- Drives a cam sleeve in a hand-turned microscope zoom.
- Datum: the front end of its seat on the sleeve; heights run rearward.
- Seat: knurled brass, 23.09 mm across, 5.5 mm long, over a 21 mm bore. A 3.5 mm wide notch, open at the rear, has straight sides from 2.75 mm.
- Timing: a tooth's centre lies 3.5 degrees clockwise of the notch's centre, seen from the rear.
- Mating gear: nylon, module 0.8, 36 teeth, 20 degrees, 30.4 mm between centres, axes 6 degrees apart. It meshes over the first 3 mm. Its teeth are 0.33 mm thinner than standard at the pitch circle, which includes a profile shift of -0.2 mm.
- A 23.4 x 26.8 mm wave washer presses on the rear face, at 5.2 mm, with 3 N.
- Torque: 0.13 N·m if the zoom binds.
- Must run quietly with little grease, in humid rooms. 8,000 needed yearly.

A centre distance of 30.4 mm at module 0.8 leaves 40 teeth for this gear. At 0.13 N·m the tooth force is 8 N on a 16 mm pitch radius, about 14 MPa at the root of a 3 mm wide tooth loaded at its tip, so a moulded plastic gear is ample. I choose acetal: it hardly swells in damp air and runs well against nylon.

The bore is moulded at 23 mm and pressed on the 23.09 mm knurl, which carries the torque. A key 3.35 mm wide fits the sleeve's notch and sets the tooth position. The bore is already 2.75 mm onto the knurl when the key reaches the notch, and the key has only 0.075 mm of play on each side, so the press tool must hold gear and sleeve in line from the start.

Teeth take the first 3 mm. Behind them a plain 27 mm hub, with 2 degrees of draft, lengthens the press fit and gives the wave washer a flat face to rub on. I thin each tooth by 0.18 mm, because straight teeth on axes 6 degrees apart need extra backlash. Over 3 mm of width the skew takes up to 0.32 mm; with the 0.33 mm that the nylon gear's teeth lack, there is 0.51 mm.

The model, in FreeCAD:

```python
"""Ring gear. Pressed on the sleeve's knurl; the key times it to the sleeve's cam slots.
The front end of the seat, the brief's datum, lies at z = 77.5; z runs rearward."""

import FreeCAD as App
import Part
from FreeCAD import Vector
from math import acos, cos, degrees, pi, radians, sin, tan

SLEEVE_BORE = 21
GEAR_AT = 77.5
GEAR_TOP = 82.7
GEAR_SEAT = 23
GEAR_HUB = 27
SLEEVE_TOP = 83
KEY_L = 4.5
CAM_SLOT = 3.5
CAM_INDEXES = (33, 70, 107, 144, 174, 200, 221, 242, 260, 277)
CAM_OVERRUN = 4  # degrees of slot beyond each stop of the drive
MODULE, RING_TEETH, TRANSFER_TEETH, WHEEL_TEETH, PINION_TEETH = 0.8, 40, 36, 18, 24
RING_W = 3
SPUR_THIN = 0.18
KNOB_TURN = 240
CAM_TURN = KNOB_TURN * PINION_TEETH / WHEEL_TEETH * TRANSFER_TEETH / RING_TEETH
CAM_ENDS = (-CAM_OVERRUN, *CAM_INDEXES, CAM_TURN + CAM_OVERRUN)
CAM_MIDDLES = [(start + end) / 2 for start, end in zip(CAM_ENDS, CAM_ENDS[1:])]


def polar(r, angle, z):
    return Vector(r * cos(radians(angle)), r * sin(radians(angle)), z)


def flank(module, teeth, thin, shift=0):
    """Root, middle and tip of a 20 degree involute: height over the pitch circle, and half the tooth's thickness there."""
    r = module * teeth / 2
    involute = lambda radius: tan(a := acos(min(1, r * cos(radians(20)) / radius))) - a
    half = (pi * module - 2 * thin) / 4 + shift * tan(radians(20))
    return [(h, (r + h) * (half / r + involute(r) - involute(r + h))) for h in (shift - 1.25 * module, shift, shift + module)]


def spur_flank(module, teeth, thin, shift=0):
    r = module * teeth / 2
    return [(r + h, degrees(t / (r + h))) for h, t in flank(module, teeth, thin, shift)]


def toothed(flank_points, angles, z):
    """Closed outline at height z, with teeth at these angles."""
    root, root_half = flank_points[0]
    last = polar(root, angles[-1] + root_half, z)
    edges = []
    for angle in angles:
        up = [polar(r, angle - half, z) for r, half in flank_points]
        down = [polar(r, angle + half, z) for r, half in reversed(flank_points)]
        edges += [
            Part.LineSegment(last, up[0]).toShape(),
            Part.Arc(*up).toShape(),
            Part.LineSegment(up[2], down[0]).toShape(),
            Part.Arc(*down).toShape(),
        ]
        last = down[2]
    return Part.Wire(edges)


def all_round(teeth, phase=0):
    return [360 * (k + phase) / teeth for k in range(teeth)]


outline = toothed(spur_flank(MODULE, RING_TEETH, SPUR_THIN), all_round(RING_TEETH), GEAR_AT)
ring = Part.Face(outline).extrude(Vector(0, 0, RING_W))

hub_height = GEAR_TOP - GEAR_AT - RING_W
hub = Part.makeCone(
    GEAR_HUB / 2,
    GEAR_HUB / 2 - hub_height * tan(radians(2)),
    hub_height,
    Vector(0, 0, GEAR_AT + RING_W),
)

seat = Part.makeCylinder(GEAR_SEAT / 2, GEAR_TOP - GEAR_AT, Vector(0, 0, GEAR_AT))

key_height = KEY_L - CAM_SLOT / 2 - SLEEVE_TOP + GEAR_TOP
key_width = CAM_SLOT - 0.15
key = Part.makeBox(
    2, key_width, key_height, Vector(SLEEVE_BORE / 2 + 0.15, -key_width / 2, GEAR_TOP - key_height)
)
key.rotate(Vector(0, 0, 0), Vector(0, 0, 1), -CAM_MIDDLES[0])

result = ring.fuse(hub).cut(seat).fuse(key).removeSplitter()
Part.show(result)
```
